- At the top of a pole-top switch, this part holds a hook rod that guides the closing blade and stops its overtravel. It also catches the sprung contact leaf when the blade is away.
- Datum: the M10 bolt's axis and the steel seat beneath. "Out" is toward the blade.
- The seat is 31 mm wide and ends 15 mm out. It has two holes, 5.5 mm across and 3.5 mm deep, 7.5 mm out and 9.5 mm to each side. The part mustn't slew on it.
- The leaf, 40 mm wide, lies on top, with two pegs 4.7 mm across and 1 mm high above those holes. From 19.5 mm out it slopes down at 30°. With no blade it may sink about 3° more.
- The hook rod is 10 mm round, its axis 65 mm out and 75 mm down.
- Load: 250 N of closing push at the ring puts 240 N on the rod, toward the insulator.
- Room, from 42 mm below the seat: between the sheds, 4 mm out, and the blade, 71 mm out.
- Outdoors, 30 years. 30,000 a year.

No current has to flow here, so cheap S235 strip does the job, pierced and bent in a progressive die. The hook rod is welded to it and the pair is galvanised together.

- **Section:** 32 × 5 mm. The push of 240 N acts 77.5 mm below the middle of the bolted flat and gives 18.6 N m, or 140 MPa at the first bend. Strip of 4 mm would reach about 220 MPa, too near the yield of 235.
- **Slope:** the bar runs down at 33°, 3° steeper than the closed leaf. The leaf therefore settles on it when the blade leaves.
- **Leg:** it then drops straight behind the rod and ends 4 mm below the rod's axis, which gives the lower weld a landing.
- **Pegs:** two half-sheared pegs, 5 mm across and 2.5 mm high, enter the seat's holes and stop slewing. The pits they leave on top take the leaf's pegs, so one press stroke keys both joints.

CAD program (CadQuery, mm):

```python
"""Hook bar."""

from math import radians, tan
import cadquery as cq

BOLT_HOLE = 11
PEG_D = 5
PEG_H = 2.5
PEGS = [(7.5, -9.5), (7.5, 9.5)]  # from the bolt's axis; they keep the bar from slewing on its seat
BAR_W, BAR_T, BAR_R, BAR_KNEE, BAR_X, BAR_SLOPE = 32, 5, 6, 18, 57.5, 33
BAR_LINE = [(-14, BAR_T / 2), (BAR_KNEE, BAR_T / 2), (BAR_X, BAR_T / 2 - (BAR_X - BAR_KNEE) * tan(radians(BAR_SLOPE))), (BAR_X, -79)]
EDGE_R = 3


def bar_side(offset):
    """The bar's middle line in XZ, moved sideways with sharp corners; positive is the outside of the bends."""
    start, knee, bend, end = BAR_LINE
    return [
        (start[0], start[1] + offset),
        (knee[0] + offset * tan(radians(BAR_SLOPE / 2)), knee[1] + offset),
        (bend[0] + offset, bend[1] + offset * tan(radians((90 - BAR_SLOPE) / 2))),
        (end[0] + offset, end[1]),
    ]


outside, inside = bar_side(BAR_T / 2), bar_side(-BAR_T / 2)
bar = cq.Workplane("XZ").polyline(outside + inside[::-1]).close().extrude(BAR_W / 2, both=True)
for side, radius in ((outside, BAR_R + BAR_T), (inside, BAR_R)):
    for x, z in side[1:3]:
        bar = bar.edges("|Y").edges(cq.selectors.NearestToPointSelector((x, 0, z))).fillet(radius)

# The short edges at both ends
bar = bar.edges("(|Z and <X) or (|X and <Z)").fillet(EDGE_R)

# Half-sheared pegs enter the seat's holes; their pits take the leaf's pegs
pegs = cq.Workplane("XY").pushPoints(PEGS).circle(PEG_D / 2).extrude(-PEG_H)
pits = pegs.translate((0, 0, BAR_T))
bolt_hole = cq.Workplane("XY").circle(BOLT_HOLE / 2).extrude(BAR_T)

result = bar.union(pegs).cut(pits).cut(bolt_hole)
```
